This is the main body of a full-size violin tailpiece. It carries four tuners at its head and hangs by a nylon cord from its tail.

- Length 110 to 115 mm; dark, to match wooden pegs.
- Tuner posts, 4.3 mm thick, stand 14.1 mm behind the head end, tops tilted 3° towards the tail. Two are 3.9 mm off centre, leaning out 12°; two are 10.7 mm off and 2.2 mm lower, leaning out 24°.
- Each tuner seats flat underneath, from 6.5 mm behind its post to the head end. A nut with a 5.7 mm collar clamps 4 to 5 mm of material from above.
- Strings (3 mm ball, 1 mm thick) must also hang without tuners, over a 1.7 mm cross strip centred 3.6 mm behind the head end. Its foot lies 2.6 mm above the seat planes.
- Two 2 mm cord ends, 4.2 mm apart, carry nuts 3.8 mm across and 6 mm long, with 3 mm of cord beyond. Total pull 250 N.
- 20,000 a year.

The pull runs from head to tail, so I use rosewood with its grain lengthwise, oiled. It is routed from below and then from above.

The underside of the head is hollowed to four flats, one square to each post. That gives each tuner a true seat and leaves 4.6 mm to clamp, under a 6 mm flat for the nut's collar. The holes are 4.5 mm, which clears the post and passes a ball. A 1.5 mm slot runs forward from each, so a string can slide in and its ball can't follow. The cross groove is 1.8 mm wide, with room for glue, and leaves about 2.5 mm of wood below it.

Under the tail is a pocket 18 x 10.4 x 5.2 mm. Its length leaves 9 mm ahead of the cord ends, so they can be pushed in while the nuts are turned. Behind it stand 8 mm of wood, drilled 2.4 mm for the cords. Each nut presses on 6.8 mm² of end grain: 125 / 6.8 = 18 MPa.

The model, in FreeCAD:

```python
"""Body."""

import FreeCAD as App
import Part
from FreeCAD import Vector
from math import atan2, cos, radians, sin, sqrt, tan

LENGTH, WIDTH, EDGE_R, END_R, FRET_X = 114, 42, 1, 0.8, 3.6
ROWS = [  # x, half width, ridge height, height of the shoulder's control point, slope at the ridge
    (0, WIDTH / 2, 10.2, 5, 13),
    (FRET_X, 20.2, 11.1, 5.5, 15),
    (20, 16.1, 10.3, 5.8, 14),
    (38, 11.4, 9.2, 5.2, 17),
    (56, 8.3, 8.6, 5, 21),
    (75, 7.6, 8.9, 5.6, 24),
    (94, 7.7, 10.5, 7, 26),
    (103, 7.8, 11.3, 7.6, 26),
    (112, 7.9, 11.2, 7.6, 26),
    (LENGTH, 7.4, 10.4, 7.2, 26),
]
CROWN = 0.57  # how far out a slope's second control point lies, as a share of the half width
HEAD_PITCH = 3  # the tuners stand square to the falling ridge
HEAD = App.Placement(Vector(14.1, 0, 4.3), App.Rotation(Vector(0, 1, 0), HEAD_PITCH))
INNER, OUTER = (3.9, 0, 12), (10.7, -2.2, 24)  # tuner seats on the head: y, z, lean
SEATS = [(side * y, z, side * lean) for side, (y, z, lean) in ((-1, OUTER), (-1, INNER), (1, INNER), (1, OUTER))]
KEYHOLES = [HEAD * App.Placement(Vector(0, y, z), App.Rotation(Vector(1, 0, 0), -lean)) for y, z, lean in SEATS]
KEYHOLE_D, SLOT_W, SLOT_L = 4.5, 1.5, 7.5
SPOT_D, CLAMPED = 6, 4.6  # flat for the clamp nut and the wood left under it
HOLLOW_BLEND, HOLLOW_END, HOLLOW_FADE_R = 8, 7, 80  # hollow under the head
POCKET_L, POCKET_W, POCKET_DEPTH, POCKET_R, POCKET_END = 18, 10.4, 5.2, 1, 106
CORD_HOLE_D, CORD_Y, CORD_Z = 2.4, 2.1, 3
FRET = Vector(FRET_X, 0, 4.9)
FRET_W = 1.8
GROOVE_FLOOR = 2.5  # above the tuner seats


def roof(half, ridge, shoulder, slope, foot):
    """Control points of one slope, from the ridge round the shoulder."""
    return (0, ridge), (CROWN * half, ridge - CROWN * half * tan(radians(slope))), (half, shoulder), (half, foot)


def body_section(x, half, ridge, shoulder, slope):
    right = [Vector(x, y, z) for y, z in roof(half, ridge, shoulder, slope, EDGE_R)]
    left = [Vector(x, -p.y, p.z) for p in reversed(right)]
    inset = EDGE_R * (1 - sqrt(0.5))  # middle of the edge's arc
    right_foot, left_foot = Vector(x, half - EDGE_R, 0), Vector(x, EDGE_R - half, 0)
    right_slope, left_slope = Part.BezierCurve(), Part.BezierCurve()
    right_slope.setPoles(right)
    left_slope.setPoles(left)
    curves = [
        right_slope,
        Part.Arc(right[-1], Vector(x, half - inset, inset), right_foot),
        Part.LineSegment(right_foot, left_foot),
        Part.Arc(left_foot, Vector(x, inset - half, inset), left[0]),
        left_slope,
    ]
    return Part.Wire([c.toShape() for c in curves])


def arch(height, blend=0):
    """The section under four flats that lie so high above the tuner seats."""
    # height over the middle and fall of the inner and outer flats
    (inner, inner_fall), (outer, outer_fall) = [
        (z + height / cos(radians(lean)) + y * tan(radians(lean)), tan(radians(lean))) for y, z, lean in (INNER, OUTER)
    ]
    side = WIDTH / 2 + 1
    bend = (outer - inner) / (outer_fall - inner_fall)
    right = [(side, -WIDTH / 4), (side, outer - side * outer_fall), (bend, inner - bend * inner_fall)]
    points = [Vector(0, y, z) for y, z in right + [(0, inner)] + [(-y, z) for y, z in reversed(right)]]
    curves, start = [], points[0]
    for i in range(1, len(points)):
        corner = points[i]
        if blend and abs(corner.y) < WIDTH / 2:
            back = (points[i - 1] - corner).normalize()
            ahead = (points[i + 1] - corner).normalize()
            half_angle = back.getAngle(ahead) / 2
            setback = blend / tan(half_angle)
            middle = corner + (back + ahead).normalize() * (blend / sin(half_angle) - blend)
            arc_start, arc_end = corner + back * setback, corner + ahead * setback
            curves += [Part.LineSegment(start, arc_start), Part.Arc(arc_start, middle, arc_end)]
            start = arc_end
        else:
            curves.append(Part.LineSegment(start, corner))
            start = corner
    curves.append(Part.LineSegment(start, points[0]))
    return Part.Face(Part.Wire([c.toShape() for c in curves]))


def body_outside():
    sections = [body_section(*row) for row in ROWS]
    lofts = Part.makeLoft(sections[1:-1], True, False, False, 8)
    lofts = lofts.fuse(Part.makeLoft(sections[:2], True))  # bevel ahead of the fret
    lofts = lofts.fuse(Part.makeLoft(sections[-2:], True))  # bevel round the tail

    # one flat underside in place of the three lofted ones
    lofted = [f for f in lofts.Faces if f.BoundBox.ZMax < EDGE_R / 2]
    others = [f for f in lofts.Faces if f.BoundBox.ZMax >= EDGE_R / 2]
    edges = [e for f in lofted for e in f.Edges]
    rim = [e for e in edges if sum(e.isSame(other) for other in edges) == 1]
    rim.sort(key=lambda e: atan2(e.CenterOfMass.y, e.CenterOfMass.x - LENGTH / 2))
    underside = Part.Face(Part.Wire(rim))
    if underside.normalAt(0, 0).z > 0:
        underside.reverse()
    solid = Part.Solid(Part.Shell(others + [underside]))

    front = min(solid.Faces, key=lambda f: f.CenterOfMass.x)
    return solid.makeFillet(END_R, front.Edges)


outside = body_outside()
hollow = arch(0, HOLLOW_BLEND)
hollow.Placement = HEAD * App.Placement(Vector(HOLLOW_END, 0, 0), App.Rotation())
body = outside.cut(hollow.extrude(HEAD.Rotation.multVec(Vector(-WIDTH, 0, 0)))).cut(
    hollow.revolve(HEAD.multVec(Vector(HOLLOW_END, 0, -HOLLOW_FADE_R)), Vector(0, 1, 0), 30)
)

# groove for the fret
groove_w, groove_h = WIDTH + 1, WIDTH / 2 - 1
floor = arch(GROOVE_FLOOR)
floor.translate(FRET - Vector(FRET_W, 0, 0))
groove = Part.makeBox(
    FRET_W, groove_w, groove_h, FRET - Vector(FRET_W / 2, groove_w / 2, groove_h / 2)
).cut(floor.extrude(Vector(2 * FRET_W, 0, 0)))
body = body.cut(groove)

# the round parts are turned so that their seams fall in the slot
rounds = Part.makeCylinder(KEYHOLE_D / 2, 2 * CLAMPED, Vector(0, 0, -0.5)).fuse(
    Part.makeCylinder(SPOT_D / 2, CLAMPED, Vector(0, 0, CLAMPED))
)
rounds.rotate(Vector(0, 0, 0), Vector(0, 0, 1), 180)
slot_points = [
    Vector(-SLOT_L, SLOT_W / 2, -0.5),
    Vector(0, SLOT_W / 2, -0.5),
    Vector(0, -SLOT_W / 2, -0.5),
    Vector(-SLOT_L, -SLOT_W / 2, -0.5),
]
slot_end = Part.Arc(slot_points[-1], Vector(-SLOT_L - SLOT_W / 2, 0, -0.5), slot_points[0])
slot = Part.Face(Part.Wire(Part.makePolygon(slot_points).Edges + [slot_end.toShape()]))
keyhole = rounds.fuse(slot.extrude(Vector(0, 0, 2 * CLAMPED)))
for seat in KEYHOLES:
    tool = keyhole.copy()
    tool.Placement = seat
    body = body.cut(tool)

# pocket for the tailgut nuts
pocket = Part.makeBox(POCKET_L, POCKET_W, POCKET_DEPTH, Vector(POCKET_END - POCKET_L, -POCKET_W / 2, 0))
pocket = pocket.makeFillet(POCKET_R, [e for e in pocket.Edges if e.BoundBox.ZLength > POCKET_DEPTH / 2])
cord_start = POCKET_END - POCKET_R
cord_holes = [
    Part.makeCylinder(CORD_HOLE_D / 2, LENGTH - cord_start, Vector(cord_start, y, CORD_Z), Vector(1, 0, 0))
    for y in (-CORD_Y, CORD_Y)
]

result = body.cut(pocket).cut(cord_holes)
Part.show(result)
```
